The carriage plate joins a mill's crossbeam to its vertical tool column. Coordinates (x, z): from the plate's middle and the floor.

Behind it, four guide blocks, 20 mm high, sit at x ±32, z 274.5 and 365; M3 threads 16 x 15 apart. A chain bracket has M3 screws at (±4.5, 318).

In front, two bars at x ±42 have M4 threads 6 mm either side, at z 251.5 and 384.5, and a 4 mm dowel, 4 mm proud, at z 251.5. A nut holder takes M4 at (±15.5, 319.5), a switch M2 at (-25.75, 277) and (-16.25, 277).

From below comes an arm 44 mm wide, its top at z 260, with M5 screws at x ±17, 4 mm behind the plate's front face; it brings 400 N sideways, 60 mm behind these screws. A cable's grommet needs a slot 10 mm wide and 16 mm high at (-28.5, 332). Before the bars go on, a key must reach screws behind at (-39.5, 318) and (-30.5, 318).

The column leaves x ±53.5, z 246 to 390. Each lower block is pulled with 450 N. Yearly need: 500.

Nearly everything here is a hole in a flat plate, so it is laser-cut from 10 mm 6061 and milled from both faces. At 105 x 142 mm it fills the room between the column's walls and stops with about 1 mm to spare.

Two grooves in the rear face, 2 mm deep and 20.4 mm high, take the guide blocks. Their upper walls rest on the blocks, so the weight does not hang on M3 screws. Those heads are sunk from the front, with 3.5 mm of plate under them.

The arm enters a notch 44.3 mm wide, whose sides back up its screws against the 400 N. Acting 60 mm behind them, this force also twists the arm with 24 N m, which the notch's play leaves to the screws' grip: 24 / 0.034 = 706 N on each, or 734 N with its 200 N of the push. Tightened to 6 N m, each clamps with about 6 kN and holds 900 N at a friction of 0.15.

Drilled reliefs clear its square corners, and the M5 threads run up into the plate's edge. The reliefs are 3 mm wide, centred 1 mm from the notch's side and top, and stay 0.5 mm clear of these threads. Drilled at 6.5 mm like the key's holes, and centred 1.5 mm in, they would cut up to 1.5 mm into the threads' mouths, where the tap drill would wander.

One dowel seat is round and the other a slot, so one bar sets the column's angle and the other follows. The nut holder's screws are countersunk in the rear face, clear of the crossbeam.

CAD program (CadQuery, mm):

```python
"""Carriage plate. The rear face is z = 0 and carries the four guide blocks; y is the height above the floor, the brief's z."""

import cadquery as cq

CARRIAGE_X = 56
Z_BELOW_TOP = 49
CLEAR = {2: 2.4, 3: 3.4, 4: 4.5, 5: 5.5, 6: 6.6}
PITCH = {2: 0.4, 3: 0.5, 4: 0.7, 5: 0.8, 6: 1, 8: 1}
SUNK = {3: 6.9, 4: 9.2, 5: 11.4}  # countersinks for ISO 10642 heads
DOWEL_OUT = 4
DOWEL_SLIP = 4.03
DOWEL_SLOT = 5
DOWEL_SEAT_H = DOWEL_OUT + 0.5
GUIDE_W = 20
GUIDE_ACROSS, GUIDE_ALONG, GUIDE_GRIP, GUIDE_SEAT_D, GUIDE_GROOVE = 15, 16, 3.5, 6, 20.4
CARRIER_T = 10  # every plate that carries guide blocks
NUT_L = 30
FLANGE_T = 6
OVERRUN = 1  # from the end of a travel to its hard stop
HOLDER_L = 18
HOLDER_BOLT, HOLDER_BOLT_AT = 15.5, 4.5
HOLDER_AT = NUT_L - FLANGE_T - HOLDER_L
SWITCH_TAP = (4.3, 5.2)
SWITCH_HOLES = 9.5
SWITCH_HOLE_BACK = 7.3
PLUNGER_OUT = 2.5
PLUNGER_PRESS = 0.8
ACCESS_D = 6.5
BEAM_MID = 318
X_RAIL_Z = (274.5, 365)
X_GUIDE_BASE = 64
X_GUIDE_SUNK = 2
CHAIN_H = 10
CHAIN_R = 20
TONGUE_HOLES = 9
X_BRACKET_BOLT = 15
X_CHAIN_FIXED = 21
X_BRACKET_Z = BEAM_MID + CHAIN_R - CHAIN_H / 2
CARRIAGE_W, CARRIAGE_TOP, CARRIAGE_R = 105, 389, 3
Z_RAIL_X = 42
BAR_BOLT = 6
BAR_BOLT_IN = 4.5
Z_NUT_TOP = 330
Z_SWITCH_X = -21
Z_STRIKER_OUT = 22
Z_CABLE_X, Z_CABLE_Z, Z_CABLE_W, Z_CABLE_L = -28.5, 332, 10, 16  # the cable's plugs pass it
Z_HOLDER_BOLT_Z = Z_NUT_TOP - HOLDER_AT - HOLDER_BOLT_AT
ARM_W = 44
ARM_LOW = 250
ARM_PLAY = 0.3
ARM_BOLT = 17
ARM_BOLT_IN = 4
ARM_TAP = (11.3, 13)
NOTCH_RELIEF_D, NOTCH_RELIEF_IN = 3, 1  # small enough to miss the mouths of the arm's threads
COLUMN_LOW = 197
CARRIAGE_LOW = COLUMN_LOW + Z_BELOW_TOP + OVERRUN  # the column's lower end stops against this edge
Z_SWITCH_FACE = COLUMN_LOW + Z_BELOW_TOP + Z_STRIKER_OUT - PLUNGER_PRESS + PLUNGER_OUT


def core(size):
    """The tap drill of a metric thread."""
    return size - PITCH[size]


def both(points):
    return [(side * p[0], *p[1:]) for side in (-1, 1) for p in points]


def guide_bolts(middles):
    """The screws of guide blocks that run along X."""
    return [(x + a * GUIDE_ALONG / 2, y + b * GUIDE_ACROSS / 2) for x, y in middles for a in (-1, 1) for b in (-1, 1)]


X_ANCHOR_Z = 2 * BEAM_MID - X_BRACKET_Z + X_BRACKET_BOLT
X_GUIDES = [(way * X_GUIDE_BASE / 2, z) for z in X_RAIL_Z for way in (-1, 1)]
X_GROOVES = [(0, z + (GUIDE_W - GUIDE_GROOVE) / 2) for z in X_RAIL_Z]  # their upper walls rest on the blocks
BAR_BOLTS = both([(BAR_BOLT, z) for z in (CARRIAGE_LOW + BAR_BOLT_IN, CARRIAGE_TOP - BAR_BOLT_IN)])
BAR_DOWEL = (0, CARRIAGE_LOW + BAR_BOLT_IN)
CARRIAGE_BOLTS = [(side * Z_RAIL_X + x, z) for side in (-1, 1) for x, z in BAR_BOLTS]
X_BRACKET_BOLTS = both([(TONGUE_HOLES / 2, X_BRACKET_Z - X_BRACKET_BOLT)])
Z_SWITCH_BOLTS = [(Z_SWITCH_X + way * SWITCH_HOLES / 2, Z_SWITCH_FACE + SWITCH_HOLE_BACK) for way in (-1, 1)]
ANCHOR_ACCESS = [(X_CHAIN_FIXED - CARRIAGE_X + way * TONGUE_HOLES / 2, X_ANCHOR_Z) for way in (-1, 1)]
Z_CABLE_HOLE = (Z_CABLE_X, Z_CABLE_Z)
ARM_TOP = ARM_LOW + CARRIER_T
NOTCH_RELIEFS = both([((ARM_W + ARM_PLAY) / 2 - NOTCH_RELIEF_IN, ARM_TOP - NOTCH_RELIEF_IN)])  # for the arm's square edges
ARM_TAPS = both([(ARM_BOLT, CARRIER_T - ARM_BOLT_IN)])

# the outline with the arm's notch, and the grooves for the guide blocks
plate = (
    cq.Workplane("XY")
    .moveTo(0, (CARRIAGE_LOW + CARRIAGE_TOP) / 2)
    .rect(CARRIAGE_W, CARRIAGE_TOP - CARRIAGE_LOW)
    .extrude(CARRIER_T)
    .edges("|Z")
    .fillet(CARRIAGE_R)
    .moveTo(0, (CARRIAGE_LOW + ARM_TOP) / 2)
    .rect(ARM_W + ARM_PLAY, ARM_TOP - CARRIAGE_LOW)
    .cutBlind(CARRIER_T)
    .pushPoints(X_GROOVES)
    .rect(2 * CARRIAGE_W, GUIDE_GROOVE)
    .cutBlind(X_GUIDE_SUNK)
)

# holes from the front face
plate = (
    plate.faces(">Z")
    .workplane(origin=(0, 0, 0))
    .pushPoints(guide_bolts(X_GUIDES))
    .cboreHole(CLEAR[3], GUIDE_SEAT_D, CARRIER_T - X_GUIDE_SUNK - GUIDE_GRIP)
    .pushPoints(CARRIAGE_BOLTS)
    .hole(CLEAR[4])
    # The right bar turns about its dowel to set the column upright; the left one follows it in a slot.
    .pushPoints([(Z_RAIL_X, BAR_DOWEL[1])])
    .circle(DOWEL_SLIP / 2)
    .cutBlind(-DOWEL_SEAT_H)
    .pushPoints([(-Z_RAIL_X, BAR_DOWEL[1])])
    .slot2D(DOWEL_SLOT, DOWEL_SLIP)
    .cutBlind(-DOWEL_SEAT_H)
    .pushPoints(X_BRACKET_BOLTS)
    .hole(3)
    .pushPoints(Z_SWITCH_BOLTS)
    .cboreHole(core(2), 2, *SWITCH_TAP)
    .pushPoints(ANCHOR_ACCESS)
    .hole(ACCESS_D)
    .pushPoints(NOTCH_RELIEFS)
    .hole(NOTCH_RELIEF_D)
    .pushPoints([Z_CABLE_HOLE])
    .slot2D(Z_CABLE_L, Z_CABLE_W, 90)
    .cutBlind(-CARRIER_T)
)

# the nut holder's screws, sunk in the rear face
plate = (
    plate.faces("<Z")
    .workplane(origin=(0, Z_HOLDER_BOLT_Z, 0))
    .pushPoints([(-HOLDER_BOLT, 0), (HOLDER_BOLT, 0)])
    .cskHole(CLEAR[4], SUNK[4], 90)
)

# the arm's threads, up from the notch
plate = (
    plate.copyWorkplane(cq.Workplane("XZ", origin=(0, ARM_TOP, 0)))
    .pushPoints(ARM_TAPS)
    .cboreHole(core(5), 5, *ARM_TAP)
)

result = plate
```
